Needed: two a year, one under each shoe of an exoskeleton wearer. He steps in with his own shoes, and they must not slide on the metal foot plate.

Datum: the point of the plate below the ankle; x forward, y sideways.

- Foot plate: flat, ends at x = 228.
- A heel cup stands on it. Inside, it is round at the heel, from x = -66, about 96 wide there and 115 from x = 85 on.
- Four round bosses, 11 mm across, stand at the cup's wall: x -8, y ±53 and x 86, y ±61.
- Shoe: 280 long.
- The ankle's height allows 2 mm here.
- Load: the wearer's 785 N on one foot, with dirt and wet from the shoe.

Grip is the whole task, and 2 mm of height is all there is, so this is a sheet of rubber cut to shape. Foam of that thickness would crush under a full stance.

The outline keeps 3.5 mm inside the cup's wall. That also clears the four bosses, by about 2 mm at the heel and 1.5 at the ball, so no notches are needed and the sheet lies flat when bonded.

It runs from x = -62.5 to 219, 281.5 mm in all, and is 108 wide at the ball. The shoe therefore rests on rubber over nearly its whole length. The front is rounded and stops 9 mm short of the plate's end, where a toe cannot catch and peel it.

Both sides are symmetrical, so one shape serves either foot.

CAD program (build123d, mm):

```python
"""Insole."""

from build123d import *

HEEL_AT = -18
TOE_AT = 174
TOE_R = 54
CUP_HALF = 48
CUP_BALL = 57.5
CUP_FLARE = 85
INSOLE_T = 2


def rounded(*corners):
    """A flat outline through corners (x, y) or (x, y, radius)."""
    with BuildSketch(mode=Mode.PRIVATE) as outline:
        points = [c[:2] for c in corners]
        turn = sum(a[0] * b[1] - a[1] * b[0] for a, b in zip(points, points[1:] + points[:1]))
        Polygon(*(points if turn > 0 else points[::-1]), align=None)
        for corner in corners:
            if len(corner) > 2 and corner[2]:
                fillet(outline.vertices().sort_by_distance(corner[:2])[0], corner[2])
    return outline.sketch


def cup_plan(grow, *toe):
    """Round at the heel, flaring to the ball of the foot; toe: the corners of one side from there on."""
    heel, ball = CUP_HALF + grow, CUP_BALL + grow
    half = [(HEEL_AT - heel, heel * (1 - (CUP_BALL - CUP_HALF) / (CUP_FLARE - HEEL_AT)), heel - 1), (CUP_FLARE, ball, 100), *(toe or [(140, ball, 0)])]
    return rounded(*half, *[(x, -y, r) for x, y, r in half[::-1]])


with BuildPart() as insole:
    extrude(cup_plan(-3.5, (135, CUP_BALL - 3.5, 100), (TOE_AT + TOE_R - 9, TOE_R - 19, TOE_R - 19)), INSOLE_T)

result = insole.part
```
